- Closes the hole through which a fitter reaches the swivel joint's screws, in the floor of a robot's turret.
- Datum: swivel axis, at the centre of the Ø82 opening; x rearward.
- Seat: flat, milled 1.5 mm deep into the floor from x = -57 to 61, and from a step at y = -46.4 to the cheek at y = 47, with M4 threads at x = -48 and 52, y = ±27, 7 mm deep.
- The turret's cheeks stand 47 mm either side of the axis.
- The upper arm sweeps past 15 mm above the seat.
- Wet overspray and wiping from above; IP54 with the robot's electrics below. No mechanical load.
- Opened only for major service; 300 a year.

Water can stand on this floor, so I want a seal whose squeeze doesn't depend on how hard the screws are tightened. The lid seats metal on metal, and an O-ring lies in a groove in its underside. The 2 mm cord in a 1.5 mm deep groove is squeezed by 25%.

The lid is a 4 mm 6061 plate, laser-cut, grooved on a mill and painted. That thickness leaves 2.5 mm above the groove, and the lid with its button heads stays well below the arm.

Its width of 92 mm leaves 1 mm to each cheek, and 0.4 mm to the step at y = -46.4. The groove's mean diameter of 87 mm then fits between opening and edge, with 1.15 mm of metal on each side at the narrowest place. The four screw holes lie outside the ring, so their threads need no seals.

CAD program (CadQuery, mm):

```python
"""Floor lid. It seats metal on metal, which squeezes its O-ring by a quarter."""

import cadquery as cq

CLEAR = {3: 3.4, 4: 4.5, 5: 5.5, 6: 6.6, 8: 9, 10: 11}


def corners_of(long, wide, about=(0, 0)):
    """The four corners of a rectangle."""
    return [(about[0] + i * long / 2, about[1] + j * wide / 2) for i, j in ((1, 1), (-1, 1), (-1, -1), (1, -1))]


FLOOR_LID = (116, 92, 4)
FLOOR_LID_AT = (2, 0)
FLOOR_SPOTS = corners_of(100, 54, FLOOR_LID_AT)
FLOOR_RING, FLOOR_GROOVE = (85, 2), (2.7, 1.5)  # O-ring: bore, cord; its groove: wide, deep


def floor_lid_blank():
    long, wide, thickness = FLOOR_LID
    return (
        cq.Workplane("XY")
        .center(*FLOOR_LID_AT)
        .rect(long, wide)
        .extrude(thickness)
        .edges("|Z")
        .fillet(12)
        .copyWorkplane(cq.Workplane("XY", origin=(0, 0, thickness)))
        .pushPoints(FLOOR_SPOTS)
        .hole(CLEAR[4])
    )


# O-ring groove
d = sum(FLOOR_RING)
width, depth = FLOOR_GROOVE
groove = cq.Workplane("XY").circle((d + width) / 2).circle((d - width) / 2).extrude(depth)

result = floor_lid_blank().cut(groove)
```
